- Job: close the gap between a clinic station's table and the two arm drives behind it. The user's hands move in front.
- Datum: x forward from the cabinet's back, y from the middle, z from the floor, in mm.
- Table top: z = 760, 12 thick, from x = 620 forward, y to ±600. It is cut away behind x = 654 where |y| is 170 to 340.
- Two round drive guards stand through this part: radius 99.5 about (620, ±255), z = 808 to 880. They are in place first.
- Side panels: inner faces at y = ±690.
- Arms sweep above z = 945; leave 25 for a finger.
- The handles come back to x = 775; leave 100 for a fist.
- An earth lead arrives at y = −455, behind the face.
- Loads: knocks from hands. Wiped with disinfectant.
- 25 a year.

This is a long, lightly loaded screen beside moving hands, so 2 mm 5052 sheet is laser-cut, folded and powder-coated. The front face stands at x = 657, which leaves 118 mm to the nearest handle.

A foot flange turns back along the table and takes three M4 screws at y = 0 and ±560, clear of the table's cut-outs. The earth stud's hole is in the same flange. The top edge turns back 14 mm at z = 879. That stiffens it, gives hands a 4 mm radius instead of a cut edge, and leaves 66 mm under the arms.

The guards are already there, so the two notches are open at the top and the piece slides on from the front. Each is 202 mm wide and clears its guard by 4 mm at the lip. Below each notch a 37 mm strip remains, which the foot flange stiffens. At 1,372 mm long, the fascia leaves 4 mm to each side panel.

CAD program (CadQuery, mm):

```python
"""Fascia. Stands on the table, with its top edge turned back; the lower drives' round guards fill its two notches."""

import cadquery as cq

CLEAR = {3: 3.4, 4: 4.5, 5: 5.5, 6: 6.6, 8: 9}
SHEET, BEND = 2, 2
FASCIA_X, FASCIA_HALF, FASCIA_TOP_Z, FASCIA_LIP = 655, 686, 879, 14  # over a fist's 100 mm behind the grip's nearest place (ISO 13854)
FASCIA_SCREW_X, FASCIA_SCREWS, FASCIA_NOTCH_HALF, FASCIA_SILL_Z = 634, (-560, 0, 560), 101, 797
FRAME_Y = 455
TABLE_Z = 760
SHOULDER_Y = 255
LOW_Z = 945

front, bend = FASCIA_X + SHEET, BEND + SHEET
fascia = (
    cq.Workplane("XZ")
    .moveTo(FASCIA_SCREW_X - 10, TABLE_Z)
    .lineTo(front - bend, TABLE_Z)
    .tangentArcPoint((front, TABLE_Z + bend), relative=False)
    .lineTo(front, FASCIA_TOP_Z - bend)
    .tangentArcPoint((front - bend, FASCIA_TOP_Z), relative=False)
    .lineTo(front - FASCIA_LIP, FASCIA_TOP_Z)
    .lineTo(front - FASCIA_LIP, FASCIA_TOP_Z - SHEET)
    .lineTo(front - bend, FASCIA_TOP_Z - SHEET)
    .tangentArcPoint((FASCIA_X, FASCIA_TOP_Z - bend), relative=False)
    .lineTo(FASCIA_X, TABLE_Z + bend)
    .tangentArcPoint((front - bend, TABLE_Z + SHEET), relative=False)
    .lineTo(FASCIA_SCREW_X - 10, TABLE_Z + SHEET)
    .close()
    .extrude(FASCIA_HALF, both=True)
)

notch = (
    cq.Workplane("XY")
    .box(FASCIA_LIP, 2 * FASCIA_NOTCH_HALF, LOW_Z - FASCIA_SILL_Z, centered=(False, True, False))
    .edges("|X")
    .fillet(8)
)
for y in (-SHOULDER_Y, SHOULDER_Y):
    fascia = fascia.cut(notch.translate((front - FASCIA_LIP, y, FASCIA_SILL_Z)))

table = cq.Workplane("XY", origin=(0, 0, TABLE_Z))
fascia = fascia.cut(
    table.pushPoints([(FASCIA_SCREW_X, y) for y in FASCIA_SCREWS]).circle(CLEAR[4] / 2).extrude(SHEET)
)
fascia = fascia.cut(table.pushPoints([(FASCIA_SCREW_X, -FRAME_Y)]).circle(4 / 2).extrude(SHEET))  # for its earth stud

result = fascia
```
